A carrier's drive wheel sits on a rocking arm, and something solid has to end the arm's upward swing. Design that stop; 80 a year.

Take the frame's side web as datum: x outward from its outer face, heights from the floor, y forward from the wheel's axle. The web is solid from 172 up to 254 here. A rail lies on top of it, underside at 254, and reaches out to x 30.

The arm is a plate from x 8 to x 23. It pivots 220 mm behind the axle at height 100. Over the axle its upper edge is level at 162, from y -68 to y 61. It must stop after 2.5 degrees. In the worst case both rear castors hang free, and the stop takes half of the loaded vehicle, 5.5 kN upward. Dirt and spray reach this place.

At 2.5 degrees the arm's edge has risen to 171.9 at y 5, so that is where the lug's foot must be. From there it runs straight up to the rail, and the load passes in line into the rail. It runs 15.5 mm outside the web's face. If the web's seam, 82 mm high, bore it all, it would take 85 N m as well, and fillets of 3 mm leg on both sides would see about 24 MPa.

I cut it from 10 mm S355 by laser and weld it to both; it is coated with the frame. The foot reaches from the web to x 23 and so covers the arm's full 15 mm. That overlap is 150 mm², but the foot is level and the arm arrives tilted by 2.5 degrees, so they meet along the front edge, with 0.4 mm open at the back. There 5.5 kN crushes a strip about 1 mm wide and 0.05 mm deep, which then bears at the yield stress, 355 MPa. Over the whole overlap the mean is 37 MPa; with the load so near the front face, that face sees about 140 MPa, and the lug holds. The coat breaks on the strip, and a little rust there does no harm.

The outer edge slopes out to x 27 at the top. This leaves 3 mm of the rail's underside free for the weld. The lug is centred on the axle, at y 0.

The model, in CadQuery:

```python
"""Stop lug. It stands on the web, under the top rail; the rocker meets it when the wheel has risen fully.

Here x runs from the vehicle's middle, so the web's outer face, the brief's datum, lies at x 239.
"""

import math
import cadquery as cq

DECK_TOP = 275
DECK_T = 3
DECK_Z = DECK_TOP - DECK_T
WEB_X, WEB_T = 235, 4
PLATE_T = 8
PLATE_Z = DECK_Z - PLATE_T
RAIL_X = 232
RAIL_W = 37
RAIL_T = 10
RAIL_Z = PLATE_Z - RAIL_T
WHEEL_D = 200
AXLE_Z = WHEEL_D / 2
GEARBOX_D = 122
CARRIER_X = 247
CARRIER_T = 15
PIVOT_Y, ROCK = -220, 2.5  # a wheel rises and falls by 9.6 mm
STOP_LUG_T = 10


def swung(z, pivot_z, reach, angle):
    """The height of a level face, so far from its pivot, when it has swung up through the angle."""
    return pivot_z + (z - pivot_z) / math.cos(math.radians(angle)) + reach * math.tan(math.radians(angle))


CARRIER_HEAD = (GEARBOX_D / 2 + 10, GEARBOX_D / 2 + 1)  # half its length and height round the gearbox

foot = swung(AXLE_Z + CARRIER_HEAD[1], AXLE_Z, STOP_LUG_T / 2 - PIVOT_Y, ROCK)
result = (
    cq.Workplane("XZ")
    .polyline([
        (WEB_X + WEB_T, foot),
        (CARRIER_X + CARRIER_T, foot),
        (RAIL_X + RAIL_W - 3, RAIL_Z),
        (WEB_X + WEB_T, RAIL_Z),
    ])
    .close()
    .extrude(STOP_LUG_T / 2, both=True)
)
```
